- This pin is the vertical axis on which a spray drone's arm folds. Datum: the middle of the hinge's height.
- Fixed half: two PTFE-lined bushes of 16 mm bore, 17 mm long, whose flanges end at ±39 mm.
- Arm half: two lugs with 16 mm bores, from ±39.1 to ±60 mm.
- The pin goes in from above, and must come out with hand tools to change an arm.
- Motion: up to 135° by hand, at each transport.
- Load: 1,900 N of lift, 815 mm out, tries to open the joint at the bottom. Taken about the top edge of the joint's faces, the lower lug pulls on the pin with about 14 kN.
- Spray, dust and washing; no greasing.
- 400 a year.

The lower lug shears the pin right beside its bush, and bends it too. A 15.97 mm pin with a 9 mm bore has 137 mm² of section: 14,000 / 137 = 102 MPa. That is low for hardened steel. Bending decides: the middles of lug and bush lie 19 mm apart, which makes at most 14,000 × 19 = 266,000 N mm. On a section modulus of 360 mm³ that is about 740 MPa, a little over half the yield of 420 stainless at 50 HRC, about 1,400 MPa. So the bore can stay and save weight, but the pin must not be left soft.

420 stainless resists the spray and can be hardened, here to 50 HRC, so that grit doesn't score the surface that runs in the dry bushes. The pin is turned, hardened, ground and passivated. Its diameter leaves 0.03 mm in the 16 mm bores, so it slides in by hand without rattling.

A 24 mm head rests on the upper lug. Below it, a 2 mm relief lets the grinding wheel run out. At the lower end a 1.1 mm groove, 120.1 mm from the head, takes a standard 16 mm circlip just outside the lug. Taking off that ring frees the pin, with no thread to seize. The end beyond the groove is chamfered to find the bushes.

The part in CadQuery (millimetres):

```python
"""Fold pin. Its head rests on z = 0, which is 60 mm above the middle of the hinge's height."""

import cadquery as cq

HINGE_SECTION = (94, 120, 27)
FOLD_PIN_D = 16
FOLD_PIN_GRIP, FOLD_PIN_GROOVE, FOLD_PIN_BORE = HINGE_SECTION[1] + 0.1, 15.2, 9


def turned(profile):
    """A solid of revolution about z from its (diameter, z) outline."""
    return (
        cq.Workplane("XZ")
        .polyline([(d / 2, z) for d, z in profile])
        .close()
        .revolve(360, (0, 0, 0), (0, 1, 0))
    )


d, groove, end = FOLD_PIN_D - 0.03, FOLD_PIN_GROOVE, -FOLD_PIN_GRIP
pin = turned([
    (FOLD_PIN_BORE, end - 4), (FOLD_PIN_BORE + 1.2, end - 5), (d - 2, end - 5), (d, end - 4),
    (d, end - 1.1), (groove, end - 1.1), (groove, end), (d, end),
    (d, -2), (groove, -2), (groove, 0),
    (24, 0), (24, 4), (22, 5), (FOLD_PIN_BORE, 5),
])

result = pin
```
